This is the elbow housing of a palletizing robot, 100 a year: it carries the forearm and encloses four motors. Take the elbow axis as y, the forearm's direction as x and its mid-plane as y = 0. The elbow reducer's output face is at y = 120, with a 134 mm spigot and eleven M10 threads on a 156 mm circle; its peak torque is 4.0 kN m. A 129 mm gear on it runs in oil, 22 to 40 mm inside that face. Its motor (110 mm pilot, four M8 on 145 mm, 250 mm long) lies 99 mm off the axis and seats at y = 58. Wires pass along the elbow axis. The forearm's axis is 175 mm higher. Its gear case and motor plate close the face at x = 80 with ten M8 screws, and three 90 mm motors reach back from there to x = -160. Every kilogram loads the shoulder.

Weight at the elbow and a shape with several rooms point to a sand casting in aluminium A356, with walls from 7 mm and milled faces.

The elbow motor runs from y = 58 to y = -192, so I end the housing at y = -124 with a wide opening, and a bulged cover takes the rest. A second opening at x = -205 gives access to the plugs of the three forearm motors and lets the middle one out backwards.

The gear's oil room is cast as a closed drum round the elbow axis, with the motor seated on its inner wall. Two of the motor's screws stand close to its side: core holes 17.5 mm deep would cut 0.3 mm into the oil room over their last 1.5 mm, and oil could creep out along the threads. So the motor's four holes are drilled only 15 mm deep, which ends them 1 mm short of the room, and threaded 12.5 mm with a bottoming tap; their screws are set in thread sealant. Through the 12 mm motor flange an M8 × 25 screw would run 0.5 mm past the end of that thread and could jam before it clamps, so each gets a 1.6 mm washer under its head: 25 - 12 - 1.6 = 11.4 mm engage, and 1.1 mm of thread stays free. The eleven M10 screws, of class 10.9, pass through 62 mm of metal and hold by friction: 11 × 38 kN × 0.15 × 78 mm = 4.9 kN m, against the peak of 4.0. A hole for a diamond pin clocks the joint.

A rib ties the front flange to the elbow's wall behind the milled step, and a web ties that rib to the drum. Four M8 holes for equipment on the side end blind in inner bosses, so the motor room stays closed.

The part in build123d (millimetres):

```python
"""Arm housing."""

import math
from collections import namedtuple
from functools import cache
from build123d import *

ELBOW_OFFSET = 175
PITCH = {3: 0.5, 4: 0.7, 5: 0.8, 6: 1, 8: 1.25, 10: 1.5, 12: 1.75, 13.16: 1.337, 16: 2, 20: 2.5}
FINE = {8: 1, 12: 1.5, 16: 1.5, 33: 1.5}  # the pitch of oil fittings, screw plugs, sockets, shaft nuts and buffers
CLEAR = {3: 3.4, 4: 4.5, 5: 5.5, 6: 6.6, 8: 9, 10: 11, 12: 13.5, 16: 17.5, 20: 22}  # ISO 273
KEY = {14: (5, 2.3), 17: (5, 2.3), 20: (6, 2.8), 24: (8, 3.3), 32: (10, 3.3), 40: (6, 2.8), 42: (12, 3.3)}  # DIN 6885 width, depth in the hub; the thin-walled 40 takes the key of a 20
PLUG_FACE, BOSS_STOCK = 21, 2  # the spot face under a screw plug, and what it takes from the boss
LEAD_IN, STOCK = 0.5, 3  # chamfer on seats and spigots; machining stock on castings
HEAD_D = 248
Motor = namedtuple("Motor", "frame length flange pilot pcd screw shaft collar reach end_screw")
MEDIUM = Motor(130, 250, 12, 110, 145, 8, 24, 20, 40, 8)
SMALL = Motor(90, 150, 8, 70, 100, 6, 14, 21, 40, 5)
Reducer = namedtuple("Reducer", "output spigot ring ring_angles ring_screw nose body depth flange seat thick pcd count screw bore pin drain", defaults=[0])
REDUCER_3 = Reducer(176, 134, 156, list(range(65, 296, 23)), 10, 196, 200, 84, 236, 34, 22, 218, 19, 8, 60, pin=(78, 45))
DiamondPin = namedtuple("DiamondPin", "head shank length land")
LINK_PIN = DiamondPin(10, 8, 24, 3)
DOWEL_SLIP = 0.03
GEAR_ROOM = 46
MOTOR_SEAT = 62
MAIN_MODULE, MAIN_PINION, CENTRE_1, CENTRE_3 = 1.5, 48, 118, 84
MOTOR_1_R, MOTOR_3_R = (MAIN_MODULE * (MAIN_PINION + z) / 2 for z in (CENTRE_1, CENTRE_3))
MOTOR_3_ANGLE = 205
REAR_MODULE = 2
PINION_4 = 22
WHEEL_4 = 92
REAR_CENTRES = REAR_MODULE * (PINION_4 + WHEEL_4) / 2
MOTOR_4_ANGLE = 117
GEARHEAD_LENGTH = 74
ECCENTRIC_RIM = 6
HOUSING_HALF, HOUSING_BOTTOM, HOUSING_TOP, HOUSING_WALL = 120, 68, 346, 7
HOUSING_REAR = -205
HOUSING_FRONT = 80
HOUSING_SIDE = 124
X, Y, Z = Vector(1, 0, 0), Vector(0, 1, 0), Vector(0, 0, 1)
HERE, FLIP = Location(), Rot(180, 0, 0)
Cut = namedtuple("Cut", "kind place d depth cored pitch")


def facing(at, out, x=None):
    """A place at a point, with its z along out."""
    return Plane(at, x_dir=x or (Y if abs(Vector(out).X) > 0.99 else X), z_dir=out).location


def up(z):
    return Pos(0, 0, z)


def polar(r, angle, z=0):
    return Pos(r * math.cos(math.radians(angle)), r * math.sin(math.radians(angle)), z)


def ring_of(pcd, count, on=HERE, start=0):
    """Places on a pitch circle: so many evenly spaced, or at a list of angles."""
    angles = [start + 360 * k / count for k in range(count)] if isinstance(count, int) else count
    return [on * polar(pcd / 2, a) for a in angles]


def grid_of(dx, dy, nx=2, ny=2, on=HERE):
    return [on * Pos(dx * (i - (nx - 1) / 2), dy * (k - (ny - 1) / 2)) for i in range(nx) for k in range(ny)]


def each(frames, places, then=HERE):
    return [f * p * then for f in (frames if isinstance(frames, list) else [frames]) for p in places]


def rect(x0, x1, y0, y1, r=0):
    return [(x0, y0, r), (x1, y0, r), (x1, y1, r), (x0, y1, r)]


def centred(w, h, r=0):
    return rect(-w / 2, w / 2, -h / 2, h / 2, r)


def octagon(across, diagonal, r=0):
    a, b = across / 2, diagonal / math.sqrt(2) - across / 2
    return [(x, y, r) for x, y in ((a, -b), (a, b), (b, a), (-b, a), (-a, b), (-a, -b), (-b, -a), (b, -a))]


def hexagon(flats):
    return [tuple(polar(flats / math.sqrt(3), a).position)[:2] for a in range(0, 360, 60)]


def inset(corners, by):
    """An anticlockwise outline, moved inward."""
    out = []
    for a, b, c in zip(corners[-1:] + corners[:-1], corners, corners[1:] + corners[:1]):
        n, m = (Z.cross(Vector(*q[:2]) - Vector(*p[:2])).normalized() for p, q in ((a, b), (b, c)))
        p = Vector(*b[:2]) + (n + m) * (by / (1 + n.dot(m)))
        out.append((p.X, p.Y, max(b[2] - by, 3) if b[2:] and b[2] else 0))
    return out


def outline(corners, on=HERE):
    """A sketch through corners (x, y), or (x, y, radius) where they are round."""
    turns = []
    for a, b, c in zip(corners[-1:] + corners[:-1], corners, corners[1:] + corners[:1]):
        p = Vector(*b[:2])
        if b[2:] and b[2]:
            u, v = (Vector(*a[:2]) - p).normalized(), (Vector(*c[:2]) - p).normalized()
            half = math.acos(u.dot(v)) / 2
            turns.append((p + u * (b[2] / math.tan(half)), p + (u + v).normalized() * (b[2] / math.sin(half) - b[2]), p + v * (b[2] / math.tan(half))))
        else:
            turns.append((p,))
    edges = []
    for this, following in zip(turns, turns[1:] + turns[:1]):
        edges += [Edge.make_three_point_arc(*this)] if len(this) > 1 else []
        edges += [Edge.make_line(this[-1], following[0])] if (this[-1] - following[0]).length > 1e-6 else []
    return Face(Wire(edges)).moved(on)


def prism(corners, z0, z1, on=HERE):
    return Solid.extrude(outline(corners, up(z0)), Z * (z1 - z0)).moved(on)


def drafted(corners, z0, z1, draft, edge=0, on=HERE):
    """An outline drawn from z0 to z1 with draft, its far edge rounded."""
    solid = Solid.make_loft([outline(c, up(z)).outer_wire() for c, z in ((corners, z0), (inset(corners, abs(z1 - z0) * math.tan(math.radians(draft))), z1))], True)
    return (solid.fillet(edge, solid.edges().group_by(Axis.Z)[-1 if z1 > z0 else 0]) if edge else solid).moved(on)


def lofted(sections, on=HERE, ruled=False):
    return Solid.make_loft([outline(corners, up(z)).outer_wire() for z, corners in sections], ruled).moved(on)


def half_section(profile):
    """The sketch of a round piece, through (diameter, z) or (diameter, z, corner radius)."""
    return outline([(d / 2, *rest) for d, *rest in profile], Plane.XZ.location)


def spun(profile, on=HERE):
    return Solid.revolve(half_section(profile), 360, Axis.Z).moved(on)


def rod(d, z0, z1, on=HERE, d1=None):
    return spun([(0, z0), (d, z0), (d1 or d, z1), (0, z1)], on)


def cuts(kind, d, depth, places, above=0, cored=0, pitch=0):
    """Machined features, each down the z of its place, and begun so far above it.
    drill (through), blind, ream; tap (blind) and thread (through), coarse unless a pitch is given; sink (a flat counterbore); seat (a bore that fits) and spot (a round face),
    both from a cored diameter; face (an open face, d = length and width); keyseat (d = width and length); window (d = length, width and corner radius); keyway; hexagon and spigot (what is left standing)."""
    return [Cut(kind, p * up(above), d, depth + above, cored, pitch or PITCH.get(d)) for p in (places if isinstance(places, list) else [places])]


def plug_port(places, gallery=0, skin=STOCK):
    """For a DIN 908 plug M12 x 1.5: a spot face through the cast skin for its seal, and a thread through a wall or into a gallery so long."""
    hole = cuts("drill", 8, gallery, places) + cuts("tap", 12, 12, places, pitch=FINE[12]) if gallery else cuts("thread", 12, 14, places, pitch=FINE[12])
    return cuts("sink", PLUG_FACE, 0, places, skin) + hole


def witness(places):
    """Marks on the two sides of a joint, in line when its axis stands at zero: the turn counter is set by them."""
    return cuts("blind", 3, 1.5, places, 2)


def lead_in(d):
    """The chamfer of a seat; the largest let an O-ring in."""
    return 3 * LEAD_IN if d > 250 else LEAD_IN


def cutter(cut):
    kind, place, d, depth, _, pitch = cut
    if kind == "tap":
        core, floor = d - pitch, -depth - 2 * pitch
        return spun([(0, floor), (core, floor), (core, -depth), (d, -depth), (d, 0), (0, 0)], place)
    if kind == "blind":
        return spun([(0, -depth - 0.3 * d), (d, -depth), (d, 0), (0, 0)], place)
    if kind == "seat":
        return spun([(0, -depth), (d, -depth), (d, -lead_in(d)), (d + 2 * lead_in(d), 0), (0, 0)], place)
    if kind in ("face", "window"):
        return prism(centred(*d), -depth, 0, place)
    if kind == "keyseat":
        return prism(centred(d[1], d[0], d[0] / 2), -depth, 0, place)
    if kind == "keyway":
        return prism(rect(0, d / 2 + KEY[d][1], -KEY[d][0] / 2, KEY[d][0] / 2), -depth, 0, place)
    if kind == "hexagon":
        return rod(1.3 * d, -depth, 0, place).cut(prism(hexagon(d), -depth, 0, place))
    if kind == "spigot":
        return spun([(d, -depth), (2 * d, -depth), (2 * d, 0), (d - 2 * LEAD_IN, 0), (d, -LEAD_IN)], place)
    return rod(d, -depth, 0, place)


def machine(features):
    """Takes the features from the part that is being built, like ones together."""
    for like in dict.fromkeys((c.kind, c.d) for c in features):
        add([cutter(c) for c in features if (c.kind, c.d) == like], mode=Mode.SUBTRACT)


def across(y, x=0, z=0):
    """A place on a link's side that faces +y."""
    return facing((x, y, z), Y)


def near_side(y, x=0, z=0):
    """A place that faces -y; its own x and y are the link's x and z."""
    return facing((x, y, z), -Y)


def ahead(x, y=0, z=0):
    """A place that faces +x; its own x and y are the link's y and z."""
    return facing((x, y, z), X)


AXIS_4 = ahead(0, 0, ELBOW_OFFSET)


def motor_screws(m, on=HERE):
    return ring_of(m.pcd, 4, on, 45)


def pin_seat(r, on=HERE):
    """Where the diamond pin stands in the output's face; its x points away from the spigot."""
    radius, angle = r.pin
    return on * Rot(0, 0, angle) * Pos(radius, 0)


GEARHEAD = SMALL._replace(length=GEARHEAD_LENGTH, shaft=20, collar=56, reach=85, end_screw=6)  # two stages, on motor 4
TRACK_GEARBOX = Motor(141, 135, 12, 130, 165, 10, 42, 60, 122, 12)


def gearbox_input(g):
    """Where the motor sits; on the track it is turned, to leave the gearbox's screws free."""
    return up(-g.length) * Rot(0, 0, 135 * (g is TRACK_GEARBOX))


def hub_screw(m):
    return across(5, -m.shaft / 2 - 5, m.collar + 9)


def gear_room_cuts(r, motor_r, on, floor):
    """The seats that a link has on a hollow reducer: output face, gear room, cable tube, motor, screws and pin."""
    motor = on * Pos(motor_r, 0, MOTOR_SEAT)
    return (cuts("spot", r.output + 26, 0, on * FLIP, STOCK, r.spigot - 8) + cuts("seat", r.spigot, GEAR_ROOM, on * FLIP, cored=r.spigot - 2 * STOCK)
            + cuts("spot", r.spigot - 4, 0, on * up(GEAR_ROOM) * FLIP, STOCK, r.bore - 12) + cuts("seat", r.bore - 4, MOTOR_SEAT + STOCK + 1 - GEAR_ROOM, on * up(GEAR_ROOM) * FLIP, cored=r.bore - 10)
            + cuts("spot", 170, 0, motor, STOCK, 72) + cuts("seat", MEDIUM.pilot, 5, motor, cored=74) + cuts("spot", 80, 52, motor)
            + cuts("tap", 8, 12.5, motor_screws(MEDIUM, motor)) + cuts("ream", LINK_PIN.head, LINK_PIN.length / 2 + 1, pin_seat(r, on) * FLIP)  # the motor's core holes end 1 short of the gear room
            + cuts("sink", 21, 0, ring_of(r.ring, r.ring_angles, on * up(floor)), STOCK) + cuts("drill", CLEAR[r.ring_screw], floor, each(HERE, ring_of(r.ring, r.ring_angles, on), FLIP)))


def gear_room_cores(r, motor_r, on):
    return [rod(r.spigot - 2 * STOCK, -5, GEAR_ROOM - STOCK, on), rod(r.bore - 10, 0, MOTOR_SEAT + 5, on), rod(74, 14, MOTOR_SEAT + 5, on * Pos(motor_r, 0))]


AXIS_3 = near_side(HOUSING_HALF) * Rot(0, 0, MOTOR_3_ANGLE)  # the reducer's output face, x toward the motor


def housing_section(half, top):
    return [(-half, HOUSING_BOTTOM - ELBOW_OFFSET, 30), (half, HOUSING_BOTTOM - ELBOW_OFFSET, 30), (half, top - ELBOW_OFFSET, 42), (-half, top - ELBOW_OFFSET, 42)]


FRONT_SECTION, REAR_SECTION = housing_section(HOUSING_HALF - 1, HOUSING_TOP), housing_section(113, 330)
HOUSING_ROWS = [(HOUSING_REAR - STOCK, REAR_SECTION), (-60, housing_section(118, 348)), (HOUSING_FRONT + STOCK, FRONT_SECTION)]
SIDE_OUTLINE = [(-208, 36, 40), (-219, -56, 70), (-178, -138, 70), (-80, -168, 90), (58, -160, 36), (114, -50, 70), (108, 40, 60), (48, 129, 36)]
ELBOW_OUTLINE = [(-184, 36, 40), (-192, -56, 70), (-160, -120, 70), (-80, -142, 90), (48, -112, 36), (112, -46, 70), (108, 40, 60), (48, 129, 36)]
SIDE_SCREWS = [Pos(x, y) for x, y in ((-203, -8), (-189, -94), (-125, -143), (-10, -154), (78, -98), (101, 0), (66, 84), (-85, 70))]
REAR_SCREWS = [Pos(s * x, y) for s in (-1, 1) for x, y in ((70, -96), (102, 30), (62, 144))]
CASE_SCREWS = [Pos(s * x, y) for s in (-1, 1) for x, y in ((58, -96), (107, -25), (108, 42), (108, 118), (42, 160))]
CASE_DOWELS = [Pos(-104, -56), Pos(104, -56)]
MOTOR_WINDOW = [(-50, -50, 8), (50, -50, 8), (50, 20, 8), (99, 54, 8), (99, 150, 10), (-99, 150, 10), (-99, 54, 8), (-50, 20, 8)]
HOUSING_FACE, HOUSING_BACK, SIDE_FACE = AXIS_4 * up(HOUSING_FRONT), AXIS_4 * up(HOUSING_REAR) * Rot(0, 180, 0), near_side(-HOUSING_SIDE)
OUTLET_PAD = Pos(-172, 0, 340)  # the inner mouths hang in the rear opening, between the plugs of motors 4 and 5
TOOL_OUTLET, AIR_OUTLET = grid_of(0, 28, 1, 2, OUTLET_PAD)
KEY_HOLE = AXIS_4 * polar(REAR_CENTRES, MOTOR_4_ANGLE, HOUSING_FRONT - ECCENTRIC_RIM) * gearbox_input(GEARHEAD) * hub_screw(SMALL) * up(68)
EQUIPMENT_HOLES = [near_side(-HOUSING_HALF, x, z) for x, z in ((-42, 276), (-10, 252), (-10, 150), (18, 160))]
EQUIPMENT_BOSS, FEED_RIB = 20, 16  # from the face: an inner boss keeps each of these holes blind, and a rib from the front flange feeds it
FRONT_RIB, FRONT_WEB = [(56, 84), (88, 37), (106, 8), (106, 110), (56, 110)], [(42, 81), (88, 24), (104, 28), (58, 98)]
ELBOW_PAD = Rot(0, 27, 0) * ahead(125, -52)
ELBOW_PLUGS = [AXIS_3 * Pos(MOTOR_3_R + 32, 0) * FLIP, Rot(0, 9.5, 0) * ahead(118, 90)]  # axis 3: drain and fill
AT_WIRE_BRACKET = AXIS_3 * up(MOTOR_SEAT + STOCK) * Rot(0, 0, -MOTOR_3_ANGLE)
WIRE_BRACKET_SCREWS = grid_of(16, 0, 2, 1, Pos(0, 54))
HOUSING_CUTS = (
    gear_room_cuts(REDUCER_3, MOTOR_3_R, AXIS_3, MOTOR_SEAT) + cuts("face", (250, 290), 0, HOUSING_FACE * Pos(0, 36), 12)
    + cuts("face", (345, 310), 0, SIDE_FACE * Pos(-52, -20), STOCK) + cuts("face", (240, 272), 0, HOUSING_BACK * Pos(0, 24), STOCK)
    + cuts("tap", 8, 18, each(HOUSING_FACE, CASE_SCREWS)) + cuts("ream", 8 + DOWEL_SLIP, 11, each(HOUSING_FACE, CASE_DOWELS))
    + cuts("tap", 6, 12, each(HOUSING_BACK, REAR_SCREWS) + each(SIDE_FACE, SIDE_SCREWS)) + cuts("tap", 8, 12, EQUIPMENT_HOLES) + cuts("tap", 5, 8, near_side(-113, -193, 270), 2)
    + cuts("sink", 24, 0, [AIR_OUTLET, TOOL_OUTLET], STOCK) + cuts("thread", 16, 14, [AIR_OUTLET, TOOL_OUTLET], pitch=FINE[16]) + cuts("tap", 6, 12, each(AT_WIRE_BRACKET, WIRE_BRACKET_SCREWS))
    + plug_port([ELBOW_PLUGS[0], KEY_HOLE]) + plug_port(ELBOW_PLUGS[1], 54) + witness(across(115, -HEAD_D / 2 - 22))
    + cuts("tap", 6, 7, grid_of(56, 24, on=ELBOW_PAD)))


@cache
def arm_housing_casting():
    elbow = lofted([(-HOUSING_SIDE - 115, ELBOW_OUTLINE), (STOCK, SIDE_OUTLINE)], SIDE_FACE)
    with BuildPart() as room:
        add(lofted([(z, inset(corners, HOUSING_WALL)) for z, corners in HOUSING_ROWS], AXIS_4))
        add(prism(centred(400, 400), HOUSING_REAR + 18, HOUSING_FRONT - 24, AXIS_4), mode=Mode.INTERSECT)
        add(lofted([(-HOUSING_SIDE - 106, inset(ELBOW_OUTLINE, HOUSING_WALL)), (-18, inset(SIDE_OUTLINE, HOUSING_WALL + 3))], SIDE_FACE))
        add(prism(rect(-96, 0, -92, 92, 12), 56, 84))
        add([rod(188, 0, MOTOR_SEAT + STOCK, AXIS_3), prism(octagon(138, 162, 12), 0, MOTOR_SEAT + STOCK, AXIS_3 * Pos(MOTOR_3_R, 0))], mode=Mode.SUBTRACT)
        add([prism(FRONT_RIB, 0, 2 * HOUSING_HALF, near_side(HOUSING_HALF)), prism(FRONT_WEB, 0, MOTOR_SEAT + STOCK, near_side(HOUSING_HALF))], mode=Mode.SUBTRACT)
        for hole in EQUIPMENT_HOLES:
            add([rod(16, -EQUIPMENT_BOSS, 0, hole, 20), prism(rect(0, HOUSING_FRONT - hole.position.X, -FEED_RIB / 2, FEED_RIB / 2), -FEED_RIB, 0, hole)], mode=Mode.SUBTRACT)
        add(prism(inset(SIDE_OUTLINE, 18), -20, 5, SIDE_FACE))
        add([rod(24, 120, 300, p) for p in ring_of(REDUCER_3.ring, REDUCER_3.ring_angles, AXIS_3)])  # room for the key over the reducer's screws
        add([prism(MOTOR_WINDOW, -26, 10, HOUSING_FACE), prism(inset(REAR_SECTION, 19), -20, 5, HOUSING_BACK)])
        add([rod(18, -27, -2, HOUSING_FACE * p) for p in CASE_SCREWS[::5]] + [rod(24, -32, 0, ELBOW_PLUGS[1])], mode=Mode.SUBTRACT)  # bosses for the two lowest screws and the plug
        add(gear_room_cores(REDUCER_3, MOTOR_3_R, AXIS_3))
    with BuildPart() as housing:
        add(lofted(HOUSING_ROWS, AXIS_4))
        add(elbow.fillet(12, elbow.edges().group_by(Axis.Y)[-1]))
        add([rod(194, -STOCK, 20, AXIS_3), rod(100, -1, 20, AXIS_3 * Pos(MOTOR_3_R, 0)), rod(30, -20, BOSS_STOCK, ELBOW_PLUGS[1], 26), rod(32, -6, BOSS_STOCK, KEY_HOLE, 27)])
        add([drafted(centred(33, 61, 16), -7, BOSS_STOCK, 8, on=OUTLET_PAD)] + [rod(26, -6, 0, p, 20) for p in EQUIPMENT_HOLES])
        add(drafted(centred(84, 52, 8), -14, 0, 8, 2, ELBOW_PAD))
        add(room.part, mode=Mode.SUBTRACT)
    return housing.part


casting = arm_housing_casting()
features = HOUSING_CUTS

with BuildPart() as part:
    add(casting)
    machine(features)

result = part.part
```
